The push handle of a 500 kg floor grinder locks at four angles. One lever on its cross bar carries the lock.

Requirements, measured from the bar's axis:
- Fix to a steel bar of 38 mm diameter, which can be welded.
- Hold an index plunger, M20 × 1.5 with a 12 mm pin, at 100 mm.
- Hold a dog-point stop screw, M20 × 1.5, at 55 mm on the same line.
- The frame plate that both enter is 2.5 mm from the lever's face. Both are set by depth and secured with lock nuts.
- Two people bearing on the grips put 1,240 N m through the lever. Assume that the index pin takes all of it.
- Outdoor use, wet dust, rough handling.
- Yearly need: 300.

At 100 mm radius, 1,240 N m becomes 12.4 kN at the plunger. The lever is therefore S355 plate, 20 mm thick, which also gives each M20 screw a full diameter of thread.

The outline tapers with the moment: about 62 mm high at the bar and 44 mm at the plunger. Two sections matter:

- Across the 38.2 mm bar hole, ignoring the weld's help, the stress is about 125 MPa.
- Across the stop screw's hole, 12.4 kN × 45 mm gives about 65 MPa.

Both are well under the 345 MPa at which S355 of this thickness yields. Beyond the plunger's hole 12 mm of steel remain.

The blank is plasma-cut. A cut edge is too rough for the bar's fit and for threads, so all three holes are milled and tapped in one set-up, which also keeps them in line. The lever slides over the bar with 0.2 mm of play and is welded to it.

The part in OpenSCAD (millimetres):

```openscad
// Index lever.

$fn = 96;
eps = 0.01;

link_t = 20;
handle_index = [100, 205];  // radius and angle about the pivot
handle_stop = [55, 205];
pivot_bar_d = 38;

reach = handle_index[0] + 22;
back = -32;
back_half_w = 34;
tip_half_w = 20;
back_r = 28;
tip_r = 18;

// Angle of each long side to the lever's axis
taper = atan((back_half_w - tip_half_w) / (reach - back));

function arc(centre, r, from, to, steps = $fn / 4) =
    [for (i = [0 : steps])
        let (a = from + (to - from) * i / steps)
        centre + r * [cos(a), sin(a)]];

module half_outline() {
    tip_centre = [reach - tip_r, tip_half_w - tip_r / tan((90 + taper) / 2)];
    back_centre = [back + back_r, back_half_w - back_r / tan((90 - taper) / 2)];
    polygon(concat(
        arc(tip_centre, tip_r, 0, 90 - taper),
        arc(back_centre, back_r, 90 - taper, 180)
    ));
}

module outline() {
    hull() {
        half_outline();
        mirror([0, 1]) half_outline();
    }
}

module lever() {
    difference() {
        linear_extrude(link_t) outline();
        for (hole = [[0, pivot_bar_d + 0.2], [handle_stop[0], 20], [handle_index[0], 20]])
            translate([hole[0], 0, -eps])
                cylinder(d = hole[1], h = link_t + 2 * eps);
    }
}

lever();
```
